Design the ballast that closes the underside of a table lamp's base. Heights are from the table.

- Above: a spacer, 16 mm across with a 10.5 mm bore, stands on it at 11.7 mm.
- Through it: an M10 threaded tube, ending 2.5 mm up.
- Below: a lock washer, 18.1 mm across and 2.2 thick, and a 3 mm nut clamp it. Neither may reach the table.
- Sole: a 2 mm foam ring, 96 mm outside and 44 inside, is glued underneath and needs flat backing all over.
- Around it: a cover with a 98.4 mm bore.

The rest of the lamp weighs 330 g without its lead. In its worst pose its centre of gravity is 102 mm up and 18 mm off axis. The lamp must stay up when leaned 25°, and this part may weigh 250 g at most. Yearly need: 50,000.

Mass low down is the whole job, so I use a flat steel plate as wide as the cover allows: 97 mm, with 0.7 mm of room all round. At 3 mm it weighs about 178 g. The lamp's centre of gravity then lies 12 mm off axis and 68 mm up, and with the sole's edge at 48 mm it tips at atan(36/68) = 28°. A 2 mm plate would sit right on the 25° limit.

The nut needs room, so the middle is pressed up into a dimple with its underside at 8.7 mm. Washer and nut take 5.2 mm of that and stay 3.5 mm off the table. The wall slopes at 50° and the bends are 6 mm inside and 9 mm outside, at least two thicknesses, which the sheet forms easily. The flat left under the crown is 18.4 mm across, just enough for the washer, and the brim is flat from 21.8 mm radius, so it backs the whole foam ring.

It is blanked, dimpled and pierced 10.4 mm from DC01, then zinc plated.

The model, in FreeCAD:

```python
"""Weight."""

from math import cos, radians, sin, tan

import FreeCAD as App
import Part
from FreeCAD import Vector

BASE_H = 22.5
SHELL_T = 0.8
WEIGHT_D, WEIGHT_T = 97, 3  # a flat plate that closes the base and backs the pad
CROWN_D, WEIGHT_SLOPE, WEIGHT_BEND = 24, 50, 6  # the weight's dimple for the nut
SPACER_L = 10
FOOT_T = 2
CROWN_Z = BASE_H - SHELL_T - SPACER_L - WEIGHT_T
LAMP_HOLE = 10.4


def bend_points(corner, radius):
    """The flat end, middle and slope end of a bend; a negative radius bends upwards."""
    slope = radians(WEIGHT_SLOPE)
    centre = corner - Vector(radius * tan(slope / 2), 0, radius)
    return [centre + Vector(sin(a), 0, cos(a)) * radius for a in (0, slope / 2, slope)]


def weight_form(out=0, r=WEIGHT_D / 2):
    """The solid under the weight's lower face, or under its upper face with out = WEIGHT_T."""
    crown = CROWN_D / 2 + out * tan(radians(WEIGHT_SLOPE / 2))
    foot = crown + (CROWN_Z - FOOT_T) / tan(radians(WEIGHT_SLOPE))
    top, brim = CROWN_Z + out, FOOT_T + out
    crown_bend = bend_points(Vector(crown, 0, top), WEIGHT_BEND + out)
    foot_bend = bend_points(Vector(foot, 0, brim), -(WEIGHT_BEND + WEIGHT_T - out))
    section = Part.Wire(
        [
            Part.makeLine(Vector(0, 0, -r), Vector(r, 0, -r)),
            Part.makeLine(Vector(r, 0, -r), Vector(r, 0, brim)),
            Part.makeLine(Vector(r, 0, brim), foot_bend[0]),
            Part.Arc(*foot_bend).toShape(),
            Part.makeLine(foot_bend[2], crown_bend[2]),
            Part.Arc(*reversed(crown_bend)).toShape(),
            Part.makeLine(crown_bend[0], Vector(0, 0, top)),
            Part.makeLine(Vector(0, 0, top), Vector(0, 0, -r)),
        ]
    )
    return Part.Face(section).revolve(Vector(0, 0, 0), Vector(0, 0, 1), 360)


weight = (
    weight_form(WEIGHT_T)
    .cut(weight_form())
    .cut(Part.makeCylinder(LAMP_HOLE / 2, BASE_H))
)

result = weight
Part.show(result)
```
